When power fails, this part must rise and stop a star wheel on a robot's motor shaft. When power is on, it must stay clear. We need 9,000 a year.

Heights are from the plate that guides it:
- Guide: a blind 6 H9 bore, 8 mm deep.
- Star: 1.5 to 3.0 mm above the plate. Its arms pass 1.6 mm from the bore's axis.
- Push rod: 2 mm thick, coming from above. Its end stands at 10.0 with power on and at 12.5 with power off, and the part follows it.
- Return spring: 3.8 mm outside, 12 long when free. It sits on the bore's floor and should be 6.5 long with power on, 9 with power off.
- Clearance under the star with power on: the joint's tolerances can take up 0.8 mm of it, and some must remain.
- Side load from an arm: 170 N, with shock.

The part needs two diameters: a thick one that stops the arms and a thin one that they can pass. The body is 5.95 mm and 8 long. The stem is 2.4 mm and 9.5 long, which leaves 0.4 mm to the arms.

With power on, the shoulder stands 0.5 mm above the plate, 1.0 under the star, so 0.2 remains at worst. The 2.5 mm stroke brings it level with the star's top, so the arm meets the body over 1.2 of its 1.5 mm, below a 0.3 mm chamfer, and nearly 5 mm of body stay guided.

The spring doesn't fit under a solid body, so a pocket of 4.2 × 6 mm takes it. At the bore's mouth the section is then hollow: 170 N × 2.1 mm / 15.5 mm³ = 23 MPa, which leaves room for shock.

The arms strike the body's side and rub on it. The pin is turned from C45, hardened to 48 HRC and ground where it slides.

CAD program (CadQuery, mm):

```python
"""Brake pin. z = 0 is its lower end, which stands 7.5 below the plate's face with power on and 5 below with power off."""

import cadquery as cq

PILOT_PLAY = 0.025
PIN_D = 6
PIN_BODY = 8
PIN_STEM = 9.5
PIN_STEM_D = 2.4
PIN_POCKET = (4.2, 6)

body, stem = PIN_D / 2 - PILOT_PLAY, PIN_STEM_D / 2
stem_root = cq.selectors.BoxSelector(
    (-stem - 0.1, -stem - 0.1, PIN_BODY - 0.1), (stem + 0.1, stem + 0.1, PIN_BODY + 0.1), boundingbox=True
)

result = (
    cq.Workplane("XY")
    .circle(body)
    .extrude(PIN_BODY)
    .faces("<Z or >Z")
    .edges()
    .chamfer(0.3)
    .union(cq.Workplane("XY", origin=(0, 0, PIN_BODY)).circle(stem).extrude(PIN_STEM))
    .edges(stem_root)
    .fillet(0.5)
    .faces(">Z")
    .edges()
    .chamfer(0.3)
    .cut(cq.Workplane("XY").circle(PIN_POCKET[0] / 2).extrude(PIN_POCKET[1]))
)
```
